On a rover-like exhibition robot, one camera rides in a housing at the left end of the tilt shaft. The housing should look like an instrument, and it also limits the tilt.

Distances run along the tilt axis from the head's centre.

- Shaft end: 9.98 mm, with a flat 3.5 mm from the axis, on top when the camera looks level, from a shoulder at 26 to 39.5; M4 thread in its end.
- Fixed cap: 46 mm across, face at 25.5, with screw heads 1.8 mm high.
- Fixed 4 mm stop pin, 14.5 mm straight above the axis, reaching to 35.5. Tilt must end at 45° each way, against 0.4 N m.
- A fixed bush for the camera's lead stands 15.7 mm off the axis, 127° round from the pin, on the side away from the lens.
- Camera: 20 mm body, 24 mm bezel 4 mm thick, 34 mm long behind the bezel, looking square to the axis at 66.
- The camera's plug must be reachable from the outer end.
- Three a year.

Curved slots, a cross bore and a waisted outline in three pieces a year call for printing in PA12 powder, with no mould.

A 16 mm hub slides onto the shaft. A broach sizes its flatted bore, because the print alone is too loose to hold the camera's aim. The hub ends at 43, past the shaft, so an end screw and washer clamp it on the shoulder.

The 5 mm floor starts at 32, clear of the cap's screw heads. It has two curved slots. One is 4.6 mm wide and stops the pin at 45° each way; at 14.5 mm, 0.4 N m is 28 N, or 2 MPa on the 3.5 mm of pin in the floor. The other is 7 mm wide and lets the lead stay still while the pod tilts.

The camera sits in a 20.3 mm bore within a boss, at the outline's narrow waist. The body is 61 mm across at its widest. Its 52 mm mouth opens at 95 for the plug, with two screw bosses for a lid.

The part in build123d (millimetres):

```python
"""Short pod. The ends of a second slot stop the tilt."""

import math
from build123d import *

SPRING_PIN_D = 4
TILT_RANGE = 45
BARREL_D = 46
BARREL_WALL = 2
CAP_LEAD = (-9.5, 12.5)
TILT_MODULE = 0.5
TILT_PINION_TEETH = 18
TILT_WHEEL_TEETH = 40
TILT_CENTRES = TILT_MODULE * (TILT_PINION_TEETH + TILT_WHEEL_TEETH) / 2
TILT_END_D = 10
TILT_FLAT = 3.5
TILT_SHOULDER = 26
TILT_FIT = 0.02
POD_SKIRT, POD_FLOOR, POD_FLOOR_T, POD_HUB_END, POD_HUB_D = 26.5, 32, 5, 43, 16
SHORT_POD_D = 61
SHORT_POD_END = 95
SHORT_POD_WAIST = 56
POD_MOUTH = 52
LID_SPIGOT = 2
LID_SCREW_R = 22.5
CAMERA_D = 20
CAMERA_BEZEL_D = 24
CAMERA_FROM_MAST = 66
CAMERA_FRONT = 33
PRINT_PLAY = 0.3
TAPPING_PILOT = 1.7
HANGING = (Align.CENTER, Align.CENTER, Align.MAX)


def half_section(*points):
    """A sketch to revolve about z, through (radius, z); a third number rounds that corner."""
    with BuildSketch(Plane.XZ) as section:
        with BuildLine():
            Polyline(*[p[:2] for p in points], close=True)
        make_face()
        for r, z, radius in (p for p in points if len(p) == 3):
            fillet(section.vertices().sort_by_distance((r, z, 0))[0], radius)
    return section.sketch


def flatted_circle(d, flat):
    """A shaft's section with one flat, toward +x."""
    with BuildSketch() as section:
        Circle(d / 2)
        with Locations((flat, 0)):
            Rectangle(d, d, align=(Align.MIN, Align.CENTER), mode=Mode.SUBTRACT)
    return section.sketch


def pod_slot(radius, middle, each_way, width):
    """A curved slot in a pod's floor."""
    with BuildSketch(Plane.XY.offset(POD_FLOOR)) as slot:
        with BuildLine() as swing:
            CenterArc((0, 0), radius, middle - each_way, 2 * each_way)
        SlotArc(swing.edges()[0], width)
    return slot.sketch


def make_pod(outside, end, hub_start, front):
    """A camera pod about z, from its outline. x is up, and the lens looks along front times y. The hub's flatted bore is drawn as the broach leaves it."""
    skirt = BARREL_D / 2 - BARREL_WALL
    lens = Pos(0, 0, CAMERA_FROM_MAST) * Rot(-90 * front, 0, 0)
    with BuildPart() as pod:
        revolve(half_section((skirt, POD_SKIRT), *outside, (POD_MOUTH / 2, end), (POD_MOUTH / 2, POD_HUB_END), (skirt, POD_FLOOR + POD_FLOOR_T), (POD_HUB_D / 2, POD_FLOOR + POD_FLOOR_T), (POD_HUB_D / 2, POD_HUB_END), (0, POD_HUB_END),
                             (0, hub_start), (POD_HUB_D / 2, hub_start), (POD_HUB_D / 2, POD_FLOOR), (skirt, POD_FLOOR)))
        with Locations(lens * Pos(0, 0, CAMERA_FRONT)):
            Cylinder(CAMERA_BEZEL_D / 2 + 1, 14, align=HANGING)
            Cylinder((CAMERA_D + PRINT_PLAY) / 2, 15, align=HANGING, mode=Mode.SUBTRACT)
        with Locations(*[(side * (LID_SCREW_R + 1), 0, end - LID_SPIGOT) for side in (1, -1)]):
            Cylinder(3.8, 11, align=HANGING)
        with Locations(*[(side * LID_SCREW_R, 0, end - LID_SPIGOT) for side in (1, -1)]):
            Cylinder(TAPPING_PILOT / 2, 11, align=HANGING, mode=Mode.SUBTRACT)
        extrude(flatted_circle(TILT_END_D, TILT_FLAT + TILT_FIT), amount=POD_HUB_END, mode=Mode.SUBTRACT)
        lead = math.degrees(math.atan2(-front * CAP_LEAD[1], CAP_LEAD[0]))
        extrude(pod_slot(math.hypot(*CAP_LEAD), lead, TILT_RANGE, 7), amount=POD_FLOOR_T, dir=(0, 0, 1), mode=Mode.SUBTRACT)
    return pod.part


neck, r, waist = BARREL_D / 2, SHORT_POD_D / 2, SHORT_POD_WAIST / 2
outside = [(neck, POD_SKIRT), (neck, POD_FLOOR + 1), (r, POD_HUB_END - 2, 3), (r, 58, 4), (waist, 63, 4), (waist, 69, 4), (r, 74, 4), (r, SHORT_POD_END - 5, 4), (waist, SHORT_POD_END)]
with BuildPart() as pod:
    add(make_pod(outside, SHORT_POD_END, TILT_SHOULDER, 1))
    extrude(pod_slot(TILT_CENTRES, 0, TILT_RANGE - math.degrees(PRINT_PLAY / TILT_CENTRES), SPRING_PIN_D + 2 * PRINT_PLAY), amount=POD_FLOOR_T, dir=(0, 0, 1), mode=Mode.SUBTRACT)

result = pod.part
```
